Needed 1,120,000 times a year, this sheet builds the 56 mm core of a ten-pole servo rotor, which passes 46.5 N m at peak to its shaft. About the shaft's axis, the seat is 50.04 mm across with a keyway 6 mm wide and 3 mm deep; the magnets, ten in each of two rows 28 mm long, have flat backs 27 mm wide, are 4.5 mm thick, and must have their crowns at radius 51.5. To cancel cogging, one row has to stand 3° round from the other, and all sheets should come from one tool.

A progressive die stamps the sheet from 0.5 mm M400-50A. Ten flats at radius 47 put the magnets' crowns at 51.5. Each flat is 27.1 mm wide, and the 49.8 mm outer radius leaves a lip about 0.9 mm high on both sides that locates the magnet for gluing.

One tool gives both rows, because the tab in the bore stands 1.5° off a pole. Half the sheets go on the other way up, which offsets their poles by 3°. The tab is 5.9 mm wide in the 6 mm keyway. At peak torque the 112 tabs would share 46.5 / 0.025 = 1860 N, 17 N each, even without the press fit.

Five half-sheared pegs lock the sheets of a pack. Where the packs meet back to back, the pegs stand in five 3 mm holes of the other. Ten 10.5 mm holes under the poles' centres, where the flux parts, save about 0.37 kg and serve as pilots.

The model, in FreeCAD:

```python
"""Rotor lamination. Its tab stands half the skew off a pole, so that the second pack, laid the other way up, is offset by the whole.

Where the two packs meet, the last pegs of each stand in the small holes of the other."""

import math
import FreeCAD as App
import Part
from FreeCAD import Vector

SHEET = 0.5
LOCK_D, LOCK_HEIGHT, LOCK_FIT = 2.5, 0.25, 0.02  # half-sheared pegs that lock each sheet into the next
POLES = 10
SKEW = 3
CORE_FLAT = 47
CORE_R = 49.8
CORE_BORE = 50
CORE_HOLE, CORE_HOLE_R = 10.5, 36
CORE_LOCK_R, CORE_LOCK_HOLE = 30, 3
TAB_WIDTH = 6
TAB_DEPTH = 2.5
TAB_PLAY = 0.1
MAGNET_WIDTH = 27
MAGNET_T = 4.5
MAGNET_PLAY = 0.1


def turned(point, degrees):
    c, s = math.cos(math.radians(degrees)), math.sin(math.radians(degrees))
    return (point[0] * c - point[1] * s, point[0] * s + point[1] * c)


def around(point, count, start=0):
    return [turned(point, start + k * 360 / count) for k in range(count)]


CORE_LOCKS = around((0, CORE_LOCK_R), POLES // 2, 180 / POLES)
CORE_LOCK_HOLES = [(-x, y) for x, y in CORE_LOCKS]


def interlocked(sheet, places):
    """A lamination with its half-sheared pegs: a pit below, a peg above."""
    pits = [Part.makeCylinder((LOCK_D - LOCK_FIT) / 2, LOCK_HEIGHT, Vector(x, y, 0)) for x, y in places]
    pegs = [Part.makeCylinder(LOCK_D / 2, LOCK_HEIGHT, Vector(x, y, SHEET)) for x, y in places]
    return sheet.cut(pits).multiFuse(pegs).removeSplitter()


# the seams of both cylinders are turned to +y, where the tab and a flat take them away
sheet = Part.makeCylinder(CORE_R, SHEET).cut(Part.makeCylinder(CORE_BORE / 2, SHEET))
sheet.rotate(Vector(0, 0, 0), Vector(0, 0, 1), 90)

cutters = []
for k in range(POLES):
    width = MAGNET_WIDTH + MAGNET_PLAY
    magnet = Part.makeBox(MAGNET_T, width, SHEET, Vector(CORE_FLAT, -width / 2, 0))
    magnet.rotate(Vector(0, 0, 0), Vector(0, 0, 1), 90 + SKEW / 2 + k * 360 / POLES)
    cutters.append(magnet)
for x, y in around((0, CORE_HOLE_R), POLES, SKEW / 2):
    cutters.append(Part.makeCylinder(CORE_HOLE / 2, SHEET, Vector(x, y, 0)))
for x, y in CORE_LOCK_HOLES:
    cutters.append(Part.makeCylinder(CORE_LOCK_HOLE / 2, SHEET, Vector(x, y, 0)))
sheet = sheet.cut(cutters)

tab_width = TAB_WIDTH - TAB_PLAY
tab = Part.makeBox(tab_width, 2 * TAB_DEPTH, SHEET, Vector(-tab_width / 2, CORE_BORE / 2 - TAB_DEPTH, 0))
tab = tab.makeFillet(SHEET, [e for e in tab.Edges if e.BoundBox.XLength < 0.01 and e.BoundBox.YLength < 0.01])
sheet = sheet.fuse(tab).removeSplitter()

result = interlocked(sheet, CORE_LOCKS)
Part.show(result)
```
